Six loose deck tiles, each 285 x 220 x 5 mm, lie three across and two deep with 1 mm between them, and four supports must hold their undersides 15 mm above a chamber's acrylic floor. From the chamber's middle, the inner joints between tiles lie 143 mm to each side and the end walls 430 mm; front to back the tiles cover 441 mm, and a baffle stands 1 mm behind them. Gas flows forward under the deck through sachets 240 mm wide in the middle, one tile may carry 80 N, the floor is wet with condensate and wiped with detergent or dilute bleach, and 400 supports are needed a year.

These supports carry tiles and also guide gas, so they run front to back, along the flow. Laid across, they would dam it.

Each is a plain acrylic strip, 20 mm wide and 15 mm high, sawn to 440 mm. Acrylic cements to the floor and is not harmed by water or dilute bleach. The height is the whole gap, so little gas slips over the top from one channel to the next.

Under a joint, the 20 mm width gives each tile (20 - 1) / 2 = 9.5 mm to rest on. With 80 N shared by two edges, that is 40 / (9.5 x 220) = 0.02 MPa. The middle channel stays 286 - 20 = 266 mm wide, enough for the 240 mm sachets. One length serves the front and rear tiles and ends just short of the baffle.

The model, in CadQuery:

```python
"""Bearer, modelled on end: x is its width, y its height above the floor and z its length, which lies front to back in the chamber. The origin is the middle of one end."""

import cadquery as cq

T = 10
FLOOR_Z = 30
DECK_D = 220
DECK_Z = 55
BEARER_W = 20
BEARER_H = DECK_Z - FLOOR_Z - T

length = 2 * DECK_D

result = cq.Workplane("XY").rect(BEARER_W, BEARER_H).extrude(length)
```
